A drone's carbon propeller sits on its motor shaft and has to be clamped there from above. Datum: the hub's top face, on the rotor's axis.

- Hub: 8 mm thick and 25 mm wide between two parallel flats. The blades leave along the flats.
- Two M4 screws, 8 mm either side of the axis and in line across the flats, pass through the hub into the shaft. They are 16 mm long, and the shaft's threads are 7 mm deep.
- Screw heads are 7.6 mm across and must not bear on the carbon.
- The shaft's seat, under the hub, is 25 mm in diameter; the spinning bell lies 7 mm below the seat.
- Full throttle: 66 N of lift, 2.4 N m, 3,200 rpm.
- It should add little mass and no unbalance.
- Outdoors. 900 a year, plus spares with propellers.

Two small screw heads would dent the laminate, so a 32 mm disc spreads their force over the whole width of the hub. It is 2 mm thick, which leaves 6 mm of each 16 mm screw in the shaft's 7 mm thread.

Two cheeks reach 7 mm down past the hub's flats, with 0.3 mm of play in all. They keep the saddle in line with the hub, and they stop 1 mm short of the hub's underside, so the clamping force always goes through the hub. The slot between them is open at both ends for the blades.

A round blank is balanced by nature, and the slot and holes are symmetrical. I turn it from 6061 and then mill the slot and drill two 4.5 mm holes. The top edge has a 0.4 mm chamfer. Bare aluminium corrodes where it touches wet carbon, so I have the saddle anodised after drilling, about 0.01 mm thick and sealed; the cheeks' play has room for that.

The model, in build123d:

```python
"""Hub saddle. It clamps the propeller, and its cheeks embrace the flats of the hub."""

from build123d import *

CLEAR = {3: 3.4, 4: 4.5, 5: 5.5}  # ISO 273, medium
LEAD_IN = 0.4
HUB_D = 32
HUB_W = 25
PROP_SCREW_Y = 8
SADDLE_T, SADDLE_CHEEK, SADDLE_PLAY = 2, 7, 0.3
HIGH = (Align.CENTER, Align.CENTER, Align.MAX)
PROP_SCREWS = [(0, -PROP_SCREW_Y), (0, PROP_SCREW_Y)]

with BuildPart() as saddle:
    with Locations((0, 0, SADDLE_T)):
        Cylinder(HUB_D / 2, SADDLE_T + SADDLE_CHEEK, align=HIGH)
    chamfer(saddle.edges().sort_by(Axis.Z)[-1], LEAD_IN)
    Box(HUB_D, HUB_W + SADDLE_PLAY, SADDLE_CHEEK, align=HIGH, mode=Mode.SUBTRACT)
    with Locations(*PROP_SCREWS):
        Hole(CLEAR[4] / 2)

result = saddle.part  # anodised and sealed after drilling, against corrosion by wet carbon
```
